- Job: carry a tracked robot on the lower run of its roller chain. Two sprockets on one hub make a roller.
- Chain: ISO 606 10B, pitch 15.875, rollers 10.16, 9.65 mm between inner plates.
- Position: the roller's axis lies 55.2 mm above the chain's pin line, with two chain rollers seated.
- Hub: a 70 mm seat against a 76 mm shoulder. The two sprockets run 104 mm apart.
- Slats tie the two chains together, so both sprockets' teeth must stand in line.
- Room: the slats' inner faces lie 10.3 mm outside the pin line.
- Load: 710 kg, nearly all on two front rollers at worst: 1,740 N a sprocket.
- Runs in grit, without lubrication.
- 60 a year.

An axis 55.2 mm above the pins, with two rollers seated, gives 22 teeth: the pitch radius is 55.8 mm, and 55.8 × cos(180°/22) = 55.2.

Grit wears the teeth, so the sprocket is laser cut from 7.94 mm wear plate of 450 HB. That needs no gear cutting and no hardening. The plate runs freely in the 9.65 mm chain. Each tooth's sides are ground back by 1.6 mm at the tip over 7 mm, so that a chain running slightly aside is led on. The tips stand 4.8 mm above the pitch circle and clear the slats by 4.9 mm.

The 70.3 mm bore slips over the hub's seat for welding, with preheat. Two 6 mm holes, reamed at 43 mm radius, take ground bars that hold the twin sprockets in phase meanwhile. They sit near the middle of the ring between bore and tooth roots.

The model, in build123d:

```python
"""Roller sprocket."""

import math
from build123d import *

DISC = 7.94
WELD_PLAY = 0.3  # of a bar or tube in the hole that it is welded into
PITCH = 15.875
CHAIN_ROLLER = 10.16
WHEEL_TEETH, ROLLER_TEETH = 74, 22
TOOTH_H = 4.8
TOOTH_LEAD, TOOTH_LEAD_H = 1.6, 7  # ISO 606 side relief: off each face at the tip, and how far down the tooth
WHEEL_R, ROLLER_R = (PITCH / 2 / math.sin(math.pi / n) for n in (WHEEL_TEETH, ROLLER_TEETH))
ROLLER_CLOCKING = (6, 43, 90)
ROLLER_HUB_SEAT = 70
CUT = Mode.SUBTRACT


def polar(r, angle):
    return Vector(r, 0).rotate(Axis.Z, angle)


def holes(d, places):
    with Locations(*places):
        Circle(d / 2, mode=CUT)


def half_section(*corners):
    """Half a turned piece, as (diameter, z); a third number chamfers that corner."""
    with BuildSketch(Plane.XZ) as sketch:
        Polygon(*[(c[0] / 2, c[1]) for c in corners], align=None)
        for d, z, *size in corners:
            if size:
                chamfer(sketch.vertices().sort_by_distance((d / 2, z, 0))[0], size[0])
    return sketch.sketch


def sprocket_outline(teeth):
    """ISO 606 roller seats with straight flanks; a seat lies on +x."""
    r, seat, open_to = PITCH / 2 / math.sin(math.pi / teeth), 0.505 * CHAIN_ROLLER, 70 - 45 / teeth
    foot, flank = Vector(r, 0) + polar(seat, 180 - open_to), polar(1, 90 - open_to)
    tip = foot + flank * (math.sqrt(foot.dot(flank) ** 2 + (r + TOOTH_H) ** 2 - foot.length ** 2) - foot.dot(flank))
    with BuildLine() as tooth:
        Line((tip.X, -tip.Y), (foot.X, -foot.Y))
        ThreePointArc((foot.X, -foot.Y), (r - seat, 0), foot)
        Line(foot, tip)
        ThreePointArc(tip, polar(r + TOOTH_H, 180 / teeth), Vector(tip.X, -tip.Y).rotate(Axis.Z, 360 / teeth))
    return Face(Wire([edge.rotate(Axis.Z, 360 * k / teeth) for k in range(teeth) for edge in tooth.edges()]))


def clocking_holes(d, r, angle):
    return d, [polar(r, side * angle) for side in (-1, 1)]


def sprocket_blank(teeth, bore, clocking):
    with BuildPart() as blank:
        with BuildSketch():
            add(sprocket_outline(teeth))
            Circle(bore / 2, mode=CUT)
            holes(*clocking_holes(*clocking))
        extrude(amount=DISC)
    return blank.part


ROLLER_BLANK = (ROLLER_TEETH, ROLLER_HUB_SEAT + WELD_PLAY, ROLLER_CLOCKING)
blank = sprocket_blank(*ROLLER_BLANK)
pitch_r = ROLLER_R

tip = 2 * (pitch_r + TOOTH_H)
foot, beyond = tip - 2 * TOOTH_LEAD_H, tip + 2 * TOOTH_LEAD_H
with BuildPart() as wheel:
    add(blank)
    for face, way in ((0, 1), (DISC, -1)):
        revolve(half_section((foot, face), (beyond, face), (beyond, face + way * 2 * TOOTH_LEAD)), Axis.Z, mode=CUT)

result = wheel.part
```
